- Ornament and finger grip on the loose pin of a period door hinge. It also stops the pin from falling through.
- Datum: the barrel's top face, on which it rests. The barrel is 9 mm across, its mouth 6.2 mm.
- The steel pin enters from below. Its cone, 60 degrees included, is 4.8 mm across at the datum and narrows to 3.7 mm at 1 mm above it. An M4 x 0.5 thread runs from 1.7 to 6.4 mm above.
- Room: no wider than the barrel, no higher than 17 mm.
- Load: a hand pull of about 100 N, straight up.
- Old dark bronze look; scratches must not show a white or grey metal. Damp rooms.
- 20,000 a year.

Fingers need something to pull on, so the shape is a ball 8.3 mm across above a neck of about 6 mm, which gives a lip of roughly 1.2 mm all round. Below it a collar 8.5 mm across covers the 6.2 mm mouth and rests on the barrel's end. The whole is 9.8 mm high, with a flattened crown.

It is turned from brass C360, which cuts cleanly and shows yellow, not grey, where the darkened finish is scratched. After parting off, the seat is faced, drilled and tapped.

The hole starts with a cone that matches the pin's, so the two centre and tighten there. A 4.3 mm recess up to 2.2 mm clears the thread's run-out. The M4 x 0.5 thread goes to 7.2 mm, 0.8 mm past the stud. About 1 mm of wall stays round the thread at the neck: 100 N over 15 mm² is under 7 MPa.

The part in CadQuery (millimetres):

```python
"""Top finial. The pin's head; origin in the collar's seat."""

from math import radians, sqrt, tan
import cadquery as cq

EDGE_R = 0.3  # broken upper edge of the collar
FINIAL_H = 9.8
COLLAR_D, COLLAR_H = 8.5, 2.4
SHOULDER_ANGLE = 25  # the collar rises to the neck
NECK_R = 0.4
BALL_D, BALL_Z = 8.3, 6.3
CROWN_R, CROWN_BLEND = 7, 3  # the ball's flattened end
STUD_D, STUD_P = 4, 0.5  # M4 x 0.5 between pin and top finial
SOCKET_L, SEAT_D = 7.2, 4.8  # the top finial's thread, and the mouth of its cone
RECESS_D, RECESS_L = 4.3, 2.2  # clears the run-out of the pin's thread
PILOT_D, PILOT_L, DRILL_POINT = STUD_D - STUD_P, 8, 140  # drilled before tapping
STEP_ANGLE = 30  # cone from shank to stud, on which the top finial seats


def crown_blend():
    """Radius and height of the blend's ends, on the ball and on the crown."""
    ball_r, crown_z = BALL_D / 2, FINIAL_H - CROWN_R
    a, b, d = ball_r - CROWN_BLEND, CROWN_R - CROWN_BLEND, BALL_Z - crown_z
    h = (b**2 - a**2 - d**2) / (2 * d)  # the blend's centre above the ball's
    x = sqrt(a**2 - h**2)
    on_ball = (x * ball_r / a, BALL_Z + h * ball_r / a)
    on_crown = (x * CROWN_R / b, crown_z + (d + h) * CROWN_R / b)
    return on_ball, on_crown


def on_cone(d):
    """Radius and height at which the pin's cone is d across."""
    return d / 2, (SEAT_D - d) / 2 / tan(radians(STEP_ANGLE))


on_ball, on_crown = crown_blend()
ball = (
    cq.Workplane("XZ")
    .moveTo(0, BALL_Z - BALL_D / 2)
    .threePointArc((BALL_D / 2, BALL_Z), on_ball)
    .tangentArcPoint(on_crown, relative=False)
    .tangentArcPoint((0, FINIAL_H), relative=False)
    .close()
    .revolve(360, (0, 0, 0), (0, 1, 0))
)

r = COLLAR_D / 2
shoulder_h = r * tan(radians(SHOULDER_ANGLE))
collar = (
    cq.Workplane("XZ")
    .polyline([(0, 0), (r, 0), (r, COLLAR_H), (0, COLLAR_H + shoulder_h)])
    .close()
    .revolve(360, (0, 0, 0), (0, 1, 0))
)

finial = (
    collar.union(ball)
    .edges(cq.selectors.NearestToPointSelector((0, 0, COLLAR_H + shoulder_h / 2)))
    .fillet(NECK_R)
    .edges(cq.selectors.NearestToPointSelector((0, 0, COLLAR_H)))
    .fillet(EDGE_R)
)

r, p = STUD_D / 2, PILOT_D / 2
socket = (
    cq.Workplane("XZ")
    .polyline([
        (0, 0), on_cone(SEAT_D), on_cone(RECESS_D), (RECESS_D / 2, RECESS_L), (r, RECESS_L), (r, SOCKET_L),
        (p, SOCKET_L), (p, PILOT_L), (0, PILOT_L + p / tan(radians(DRILL_POINT / 2))),
    ])
    .close()
    .revolve(360, (0, 0, 0), (0, 1, 0))
)

result = finial.cut(socket)
```
